Small fittings on a firefighting robot need threaded ports in thin aluminium walls. One design serves four places, 800 a year in all.

- Two ports go through the 3 mm hull walls, in 18.2 mm holes. A spray head screws in from outside and reaches 8.5 mm past the wall's outer face; a hose elbow with an 8 mm stud screws in from inside.
- Two ports go on a pipe of 70 mm outside diameter and 4 mm wall, in 18.1 mm holes. They take a valve with a 9 mm stud and a pressure transmitter with a 12 mm one.
- The ports are tapped G1/4; the spray head has a tapered R1/4 thread.
- Water at 10 bar, proof 15 bar; no leak between port and pipe.
- Fittings are changed in service, so the port must not turn or pull out.

A 3 mm wall holds little more than two turns of G1/4, so the port needs its own length of thread. I turn it from 6061-T6 bar, which welds to both hull and pipe.

An 18 mm spigot, 3 mm long, drops into the hole and centres the part. In the hull wall it ends flush outside. The shoulder above it is 24 mm across and leaves an edge for the weld. On the pipe, the surface falls away by 1.2 mm at the spigot's edge, so the spigot still enters the wall all round.

The body is 22 mm long and the thread runs through all 25 mm. In the hull wall the two fittings take 8.5 + 8 = 16.5 mm, so they never meet. The wall outside the thread is 5.4 mm in the body and 2.4 mm in the spigot. At 15 bar the water pushes a fitting out with only 1.5 × 136 = 204 N.

CAD program (CadQuery, mm):

```python
"""Spray boss."""

import cadquery as cq

G14 = 13.16  # major diameter of G1/4
LEAD_IN = 0.5

PLATE = 3
BOSS_SPIGOT = 18

BOSS_L, BOSS_OUTSIDE = 22, 24


result = (
    cq.Workplane("XY")
    .circle(BOSS_OUTSIDE / 2)
    .extrude(BOSS_L)
    .faces(">Z")
    .edges()
    .chamfer(LEAD_IN)
    .faces("<Z")
    .workplane()
    .circle(BOSS_SPIGOT / 2)
    .extrude(PLATE)
    .faces(">Z")
    .workplane()
    .hole(G14)
)
```
